- Eight a year, for the triangular frames that fold with a satellite's radar panels.
- Each leg joins two pivot fittings whose pivot points are 1,149.2 mm apart along the leg.
- Each fitting has a round socket, 16.1 mm in diameter and 28 mm deep, with its floor 24 mm from the pivot point.
- The leg goes into both sockets and must not hold the fittings apart by touching both floors.
- Load: up to 200 N along the leg at launch, push or pull. Both ends are free to pivot.
- Weight counts, as the frames swing with the panels.

A long thin strut fails by buckling, so that comes first. A 16 mm tube with a 1 mm wall buckles at about 680 N over 1,149 mm, more than three times the load. A 12 mm tube with the same wall would manage only 270 N. The 16 mm size also fits the sockets, with 0.05 mm all round for glue.

Between the socket floors there are 1,101.2 mm. I saw the leg to 1,100.2 mm, which leaves 0.5 mm at each end. The jig then sets the distance between the pivots, and the glue takes up the rest. Each joint bonds about 27 mm of tube.

The leg is plain 6061 and weighs about 140 g. It has one hole, a vent of 2 mm through one wall, 40 mm from one end. Without it, a leg glued into two closed sockets would shut in air that can blow channels through the wet glue, and that in orbit pushes on each joint with about 20 N. The hole lies 12.5 mm outside the socket, clear of the glue, and so near the pivot it costs next to no strength.

CAD program (FreeCAD, mm):

```python
"""Frame leg."""

import math

import FreeCAD as App
import Part
from FreeCAD import Vector

GUIDE_W = 42
GUIDES = 24
APERTURE = GUIDES * GUIDE_W
FRAME_L = 1060
FRAME_ROOT = APERTURE / 2 - 27
FRAME_APEX = 33
SPLAY = math.degrees(math.atan((FRAME_ROOT - FRAME_APEX) / FRAME_L))
LEG_D = 16
LEG_WALL = 1
VENT_D = 2
VENT_AT = 40  # from one end, outside the socket
EYE_L = 52
EYE_SOCKET = 28
LEG_L = FRAME_L / math.cos(math.radians(SPLAY)) - 2 * (EYE_L - EYE_SOCKET) - 1
d = LEG_D
wall = LEG_WALL
length = LEG_L

tube = Part.makeCylinder(d / 2, length, Vector(0, 0, -length / 2))
bore = Part.makeCylinder(d / 2 - wall, length + 2, Vector(0, 0, -length / 2 - 1))
# vent, through one wall
vent = Part.makeCylinder(VENT_D / 2, d, Vector(0, 0, VENT_AT - length / 2), Vector(1, 0, 0))

result = tube.cut(bore).cut(vent)
Part.show(result)
```
